A pilot's camera hangs under the front edge of a drone's deck, and this case holds it, shields it from spray and leads its cable up into the deck. Take the deck's underside as z = 0 and its front edge as y = 0, with y running back. The 2 mm deck has M3 nuts at x = ±26, y = 15, and a 9 mm cable hole at x = 0, y = 17. The camera body is 27.4 mm square and 14 mm deep, with a 14 mm lens that reaches 9.5 mm forward. Its two leads, 2 mm thick, leave the middle of its top. A lid 42 mm square, centred at z = -25, closes the back at y = 24, held by 2.9 mm tapping screws at x = ±17.5, z = -27. The load is the camera's 15 g and vibration. 150 a year.

At 150 a year a mould would not pay, and the case combines a pocket, ears and a cable duct that cross each other. I print it in PA12 powder as one piece.

The outside is 42 mm square with 3 mm corners, to match the lid. A 28 mm pocket leaves 0.3 mm round the camera, and the 7 mm side walls have room for the lid screws' 2.3 mm holes, 10 mm deep. The lens sits in a 14.6 mm bore, half a millimetre behind the front face, so a knock meets the case first.

Two ears, 3 mm thick, take the deck screws. A collar of 8.5 mm passes up through the deck's hole and stands 1 mm above the plate, so the lead runs in its 6 mm duct and never touches the cut metal edge.

The camera slides in from the back with its leads on. They stand up from its top, and a plain roof would leave them 0.3 mm where they need 2 mm. So the roof has a groove 6 mm wide and 5 mm deep, from the duct to the back face, where the lid covers it. The leads are threaded up the duct first, and lie in the groove while the camera goes in.

The part in FreeCAD (millimetres):

```python
"""Camera case. z = 0 under the deck, y = 0 on its front."""

import FreeCAD as App
import Part
from FreeCAD import Vector

CLEAR = {2.5: 2.9, 3: 3.4, 4: 4.5, 5: 5.5, 6: 6.6}
DECK_T = 2
CAMERA_W = 42
CAMERA_L = 24
CAMERA_DROP = 46
LENS_DROP = 27
CAMERA_SCREWS, COLLAR_Y, COLLAR_D = [(x, 15) for x in (-26, 26)], 17, 8.5
CAMERA_EAR = 3
Y = Vector(0, 1, 0)
Z = Vector(0, 0, 1)


def rod(point, way, d, length):
    return Part.makeCylinder(d / 2, length, Vector(*point), way)


def block(x, y, z):
    return Part.makeBox(x[1] - x[0], y[1] - y[0], z[1] - z[0], Vector(x[0], y[0], z[0]))


LID_SCREWS, CAMERA_ROOM = [(x, -LENS_DROP) for x in (-17.5, 17.5)], 28

half = CAMERA_ROOM / 2
case = block((-CAMERA_W / 2, CAMERA_W / 2), (0, CAMERA_L), (-CAMERA_DROP, CAMERA_W - CAMERA_DROP))
case = case.makeFillet(3, [e for e in case.Edges if abs(e.CenterOfMass.y - CAMERA_L / 2) < 0.01])
case = case.makeChamfer(1, [e for e in case.Edges if abs(e.CenterOfMass.y) < 0.01])
case = case.fuse(block((-17, 17), (8, CAMERA_L - 2), (-5, 0)))
case = case.fuse(block((-31, 31), (8, CAMERA_L - 2), (-CAMERA_EAR, 0))).removeSplitter()
case = case.cut(block((-half, half), (10, CAMERA_L), (-LENS_DROP - half, half - LENS_DROP)))
case = case.cut(rod((0, 0, -LENS_DROP), Y, 14.6, CAMERA_L))
case = case.fuse(rod((0, COLLAR_Y, 0), Z, COLLAR_D, DECK_T + 1)).removeSplitter()  # lines the deck's hole for the lead
case = case.cut(rod((0, COLLAR_Y, -LENS_DROP), Z, 6, 2 * LENS_DROP))
case = case.cut(block((-3, 3), (COLLAR_Y, CAMERA_L), (-LENS_DROP, half - LENS_DROP + 5)))  # a groove in the roof passes the leads as the camera slides in
for x, y in CAMERA_SCREWS:
    case = case.cut(rod((x, y, 0), -Z, CLEAR[3], CAMERA_EAR))
for x, z in LID_SCREWS:
    case = case.cut(rod((x, CAMERA_L, z), -Y, 2.3, 10))

result = case.removeSplitter()
Part.show(result)
```
